Two small bevel-gear shafts enter a robot wrist side by side, and their gears push them back out. Something has to hold their rear bearings in.

The bearings are 12 x 21 x 5 mm, 82 mm apart between centres, and sit flush with a flat aluminium face. Their inner rings end at 14.9 mm diameter; everything inside that turns at up to 4,500 rpm. Two M4 threads lie on the line between the shafts, 20 mm each side of the middle. Each shaft pushes with up to 50 N.

The shafts go in first and stay in place when this part is fitted or removed. It works inside a closed arm, with some grease. Make it for 100 robots a year, one each.

One strip between the two shafts can hold both bearings. It is laser-cut from 2 mm stainless 304, 80 x 28 mm, and needs no coating that could flake into the bearings.

Each end has a hollow of 9 mm radius round the shaft's centre. The strip therefore covers the outer ring from 9 to 10.5 mm radius and stays 1.5 mm clear of the turning inner ring. The hollows are open toward the outside, so the strip drops in between the shafts without disturbing them.

The load reaches at most 20 mm past a screw. With 23.5 mm of metal beside the hole, the stress is 50 x 20 / (23.5 x 2² / 6) = 64 MPa, well under what 304 bears.

Two 4.5 mm holes take the M4 screws.

CAD program (OpenSCAD, mm):

```openscad
// Bearing retainer.

$fn = 96;
eps = 0.01;

CLEAR = 4.5;  // M4
SHAFT_Y = 41;  // the two wrist shafts, each side of axis 4
RETAINER_SCREWS = [[-20, 0], [20, 0]];
t = 2;
BEARING_RETAINER = [
    [SHAFT_Y - 3, -12, 2], [SHAFT_Y, 0, -9], [SHAFT_Y - 3, 12, 2],
    [3 - SHAFT_Y, 12, 2], [-SHAFT_Y, 0, -9], [3 - SHAFT_Y, -12, 2]
];

// The direction square to the straight span from circle a to circle b.
function out(a, b) =
    atan2(b[1] - a[1], b[0] - a[0])
    - acos((a[2] - b[2]) / norm([b[0] - a[0], b[1] - a[1]]));

// The arc of circle c between two directions, the short way round.
function arc(c, from, to) =
    let (sweep = (to - from + 540) % 360 - 180,
         n = ceil(abs(sweep) / 360 * $fn))
    [for (i = [0:n])
        let (angle = from + sweep * i / n)
        [c[0] + c[2] * cos(angle), c[1] + c[2] * sin(angle)]];

// The face inside a belt that is laid counter-clockwise round circles [u, v, r], and hollow round those with a negative r.
module belt(circles) {
    n = len(circles);
    polygon([
        for (i = [0:n - 1])
            let (before = circles[(i + n - 1) % n],
                 here = circles[i],
                 after = circles[(i + 1) % n])
            each arc(here, out(before, here), out(here, after))
    ]);
}

difference() {
    linear_extrude(t)
        belt(BEARING_RETAINER);

    for (spot = RETAINER_SCREWS)
        translate([spot[0], spot[1], -eps])
            cylinder(d = CLEAR, h = t + 2 * eps);
}
```
